Design the piece that joins a robot's torch bracket to the insulating block in which the torch is clamped.

- Bracket: a fork 22 mm wide, slot 8 mm wide and 19 mm deep behind the pivot, cheeks rounded to 15 mm radius, with 8.5 mm holes for an M8 screw. The torch's tilt is set here and held by clamping.
- Block: a flat face 36 mm wide (along the pivot) and 28 mm high, with two M5 threads 14 mm deep, 13 mm to each side of the middle. The torch's axis lies 32 mm behind that face.
- The torch's axis should stay within 70 mm of the pivot.
- Screw heads must clear the fork at every tilt in use.
- The load is 49 N at the torch's axis, in any direction.
- Yearly need: 2,000.

A tongue for the fork and a pad for the block make a T, milled from one piece of 7075-T6. The hard alloy suits a face that is clamped and set again.

The tongue is 7.9 mm thick for the 8 mm slot and rounded to 14 mm, so its end stays 5 mm off the slot's bottom. The pad covers the block's whole face, 36 x 28 mm, and is 8 mm thick. An M5 x 20 screw then reaches 12 mm into the block.

The pad starts 21 mm from the pivot. The screw heads are 5 mm high and come to 16 mm, which clears the fork's 15 mm cheeks by 1 mm. This puts the torch 61 mm from the pivot.

Bent sideways, the section through the pivot hole sees 49 N x 61 mm = 3 Nm, or 15 MPa. Thickness is therefore set by the fork, not by strength.

The part in CadQuery (millimetres):

```python
"""Clamp lug."""

import cadquery as cq

CLEARANCE = {2.5: 2.7, 3: 3.4, 4: 4.5, 5: 5.5, 6: 6.6, 8: 8.5, 10: 10.5}
TONGUE_T = 8
PIVOT_SCREW = 8
TONGUE_HALF = TONGUE_T / 2 - 0.05
LUG_NECK = 21
LUG_L = 29
LUG_SCREW_Y = 13
CLAMP_W = 36
CLAMP_H = 28

tongue = (
    cq.Workplane("XY")
    .moveTo(-LUG_L, -CLAMP_H / 2)
    .lineTo(0, -CLAMP_H / 2)
    .threePointArc((CLAMP_H / 2, 0), (0, CLAMP_H / 2))
    .lineTo(-LUG_L, CLAMP_H / 2)
    .close()
    .moveTo(0, 0)
    .circle(CLEARANCE[PIVOT_SCREW] / 2)
    .extrude(TONGUE_HALF, both=True)
)

clamp = (
    cq.Workplane("YZ", origin=(-LUG_L, 0, 0))
    .rect(CLAMP_H, CLAMP_W)
    .pushPoints([(0, side * LUG_SCREW_Y) for side in (1, -1)])
    .circle(CLEARANCE[5] / 2)
    .extrude(LUG_L - LUG_NECK)
)

result = tongue.union(clamp)
```
